- Closes the gap round a moving wing root on an outdoor figure against rain and fingers.
- Datum: centre of a flat seat on the body's skin; x toward the body's middle, y to the tail, z out of the seat.
- The seat surrounds an oval hole, 150 mm along x and 116 mm along y, with a land about 11 mm wide.
- A 25 mm steel tube passes through the hole. With the wing raised, its axis runs through (28, 13, 22) mm and leans 44° from z toward the tail.
- From there the wing swings 39° down and out, 25 times a minute. The hinge is parallel to the body, 80 mm below the seat.
- It must not rub on the skin's foam or load the wing's drive noticeably.
- Sun, rain, frost. 20 a year, for the right side only.

The tube sweeps from one side of the hole to the other, so a flat diaphragm would be stretched hard at each end. I use a creased bellows of stretch cloth pressed into soft EPDM, which stands sun and frost.

Three creases, 13 mm deep, run between rim and cuff. They supply most of the travel and the stretch of the cloth supplies the rest. The piece is moulded in the raised-wing position, so its rings lie closer together on the inward side.

The flat rim overlaps the hole by 10 mm all round and is bonded to the land. In the middle a thicker cuff, 8 mm deep, is bonded to the tube. Its hole is 25 mm, which alone wouldn't grip, and slants with the tube, so the cuff isn't twisted; the soft rubber strips off the slanted mould pin. The wall is 3 mm measured square to the seat, and thinner on the steep flanks, which keeps them easy to bend.

The cuff's place and shape follow the slanted tube. A cuff of 40 x 60 mm that narrows to 34 x 54 mm, placed by the wing's swing alone, would sit too far inward and forward: the hole would break out of its outward and tail side, by about 11 mm at the top, and cut into the innermost crease. So the cuff sits 7.5 mm further outward and 8.5 mm further to the tail, and the creases follow in even steps. It is an oval of 36 x 56 mm from its bottom to its top, with its tail end turned 24° outward, as the tube's slanted section lies. That leaves at least 3 mm of rubber all round the tube, and the tube clears the innermost crease. In return the creases lie closer together on the tail side too.

The part in FreeCAD (millimetres):

```python
"""Right wing fold."""

import FreeCAD as App
import Part
from FreeCAD import Vector
from math import cos, radians, sin

X = Vector(1, 0, 0)
Y = Vector(0, 1, 0)
Z = Vector(0, 0, 1)


def polar(radius, angle):
    return Vector(radius * cos(radians(angle)), radius * sin(radians(angle)), 0)


WING_SEAT, WING_HOLE, WING_CUFF = (139, 80, 32, 5), (75, 58), (18, 28)
WING_CUFF_AT, WING_CUFF_TURN = (7.5, 8.5), -24  # outward and to the tail, and the turn of its oval: it lies round the slanted tube
WING_FOLD_RIM, WING_FOLD_RISE, WING_FOLD_DEPTH, WING_FOLD_T, WING_CUFF_T, WING_CREASES = 10, 19, 13, 3, 8, 3
WING_SWEEP = 54
WING_RISE = 39.5
HEAVY = 12
SHAFT_D = 20
UCP_HEIGHT = 33.3
BRIDGE_TOP = 862
WING_AXIS = Vector(80, 0, BRIDGE_TOP + UCP_HEIGHT)
WING_SWING = 20
WING_SOCKET_D = 25
WING_SOCKET = (-150, 44)
SPAR_WAY = polar(cos(radians(WING_RISE)), WING_SWEEP) + Z * sin(radians(WING_RISE))
ARM_NORMAL = SPAR_WAY.cross(Y).normalize()  # square to the shaft and to the spar
ARM_Y, ARM_REACH = 69, 130  # where the spar passes the shaft, and how far from there it leaves the thorax
WING_ROOT = WING_AXIS + Y * ARM_Y + ARM_NORMAL * (SHAFT_D / 2 + HEAVY + WING_SOCKET_D / 2) + SPAR_WAY * ARM_REACH


def closed_curve(points):
    curve = Part.BSplineCurve()
    curve.interpolate(Points=points, PeriodicFlag=True, Parameters=[float(k) for k in range(len(points) + 1)])
    return Part.Wire([curve.toShape()])


def oval(place, half_x, half_y):
    return closed_curve([place.multVec(Vector(half_x * way.x, half_y * way.y, 0)) for way in (polar(1, 30 * k) for k in range(12))])


def wing_seat(swing=0, rise=0):
    """The seat of the left wing's fold, or a plane above it that has swung up with the wing."""
    y, height, outward, forward = WING_SEAT
    hinge = App.Placement(WING_AXIS + Y * y, App.Rotation(Y, outward - swing))
    return hinge * App.Placement(Z * (height + rise), App.Rotation(X, forward))


def wing_fold_ring(share, lift, more=0):
    """In the seat's frame, on the way from the hole to the cuff. The rings lie closer on the side to which the wing has swung."""
    outward, back = WING_CUFF_AT
    swung = wing_seat().inverse() * wing_seat(WING_SWING * share, WING_FOLD_RISE * share + lift)
    place = swung * App.Placement(Vector(outward * share, back * share, 0), App.Rotation(Z, WING_CUFF_TURN * share))
    return oval(place, *(a + (b - a) * share + more for a, b in zip(WING_HOLE, WING_CUFF)))


def wing_fold_rings(lift):
    """From the rim over the creases to the cuff."""
    flanks = 2 * WING_CREASES
    return [wing_fold_ring(0, lift, WING_FOLD_RIM), *(wing_fold_ring(k / flanks, lift + WING_FOLD_DEPTH * (k % 2)) for k in range(flanks + 1))]


def make_left_wing_fold():
    socket = Part.makeCylinder(WING_SOCKET_D / 2, 150, WING_ROOT + SPAR_WAY * WING_SOCKET[1], SPAR_WAY * -1)
    socket = socket.transformed(wing_seat().inverse().toMatrix())
    rings = [*reversed(wing_fold_rings(0)), *wing_fold_rings(WING_FOLD_T), wing_fold_ring(1, WING_CUFF_T)]
    fold = Part.makeLoft(rings, True, True)
    return fold.cut(socket)


result = make_left_wing_fold().mirror(Vector(0, 0, 0), X)
Part.show(result)
```
